A drone's battery, camera and power board all rest on this part. Its top is at z = -44, and x runs aft from the datum. It bonds between side frames whose inner faces are at y = ±50.5, starts behind a frame at x = 3.5, and lies on cross frames at x = 206 and 408. It may end anywhere from x = 530 to 600. The battery's tray lies on it; two straps, 20 mm wide, pass 1.2 mm below the tray at x = 50 and 160, out to y = ±39.7. One M3 screw holds the tray at (214.5, -28). The camera at x = 372 has a 42 mm lens pointing down and M3 screws on 40 x 76 mm; the board at x = 486 has them on 80 x 82 mm. At 3 g the battery weighs 59 N and the payload 24 N. Make 120 a year.

Three units need exact hole patterns on one level, and both long edges are bonded. That suits a flat plate of 3 mm plywood cut by laser, 531 x 101 mm, ending at x = 535 just behind the board's last screws.

The first two windows reach y = ±41. The straps dip below the floor's top face, so without these windows the tray would rock on them; they have 1.3 mm to spare at each side. Rails of 9.4 mm remain along the bonded edges. Two more windows save weight.

The lens hole is 42.6 mm. Camera and tray screws go into tee nuts pressed in from below, so their holes are 4.4 mm and no one has to hold a nut under a closed floor. The board stands on standoffs screwed from below through 3.4 mm holes.

The model, in CadQuery:

```python
"""Floor. x and y run from the datum; z = 0 is the middle of the plate's thickness, at z = -45.5 from the datum."""

import cadquery as cq

GLUE = 0.1
PLY = 3
FRAME_Y = 52
FLOOR_TO = 535
NOSE_FRAME_X = 2
TAIL_FRAME_X = 604
TRAY_SCREW = (214.5, -28)
BOARD_X = 486
BOARD_HOLES = (80, 82)
CAMERA_X = 372
LENS = (42, 18)
CAMERA_HOLES = (40, 76)


def patch(x0, x1, y0, y1, thickness=PLY):
    return cq.Workplane("XY").box(x1 - x0, y1 - y0, thickness).translate(((x0 + x1) / 2, (y0 + y1) / 2, 0))


SIDE_FRAME = [(x, FRAME_Y) for x in (NOSE_FRAME_X + PLY / 2 + GLUE, TAIL_FRAME_X - PLY / 2 - GLUE)]
BAY = FRAME_Y - PLY / 2 - GLUE  # half the width between the side frames
BOARD_SCREWS = [(BOARD_X + i * BOARD_HOLES[0] / 2, j * BOARD_HOLES[1] / 2) for i in (-1, 1) for j in (-1, 1)]
CAMERA_SCREWS = [(CAMERA_X + i * CAMERA_HOLES[0] / 2, j * CAMERA_HOLES[1] / 2) for i in (-1, 1) for j in (-1, 1)]

board = patch(SIDE_FRAME[0][0], FLOOR_TO, -BAY, BAY)

for a, b, w in ((34, 92, 41), (112, 184, 41), (230, 320, 34), (456, 516, 28)):  # the first two clear the straps
    board = board.cut(patch(a, b, -w, w).edges("|Z").fillet(4))

result = (
    board.faces(">Z")
    .workplane(origin=(0, 0, 0))
    .pushPoints([(CAMERA_X, 0)])
    .hole(LENS[0] + 0.6)
    .pushPoints([*CAMERA_SCREWS, TRAY_SCREW])
    .hole(4.4)
    .pushPoints(BOARD_SCREWS)
    .hole(3.4)
)
```
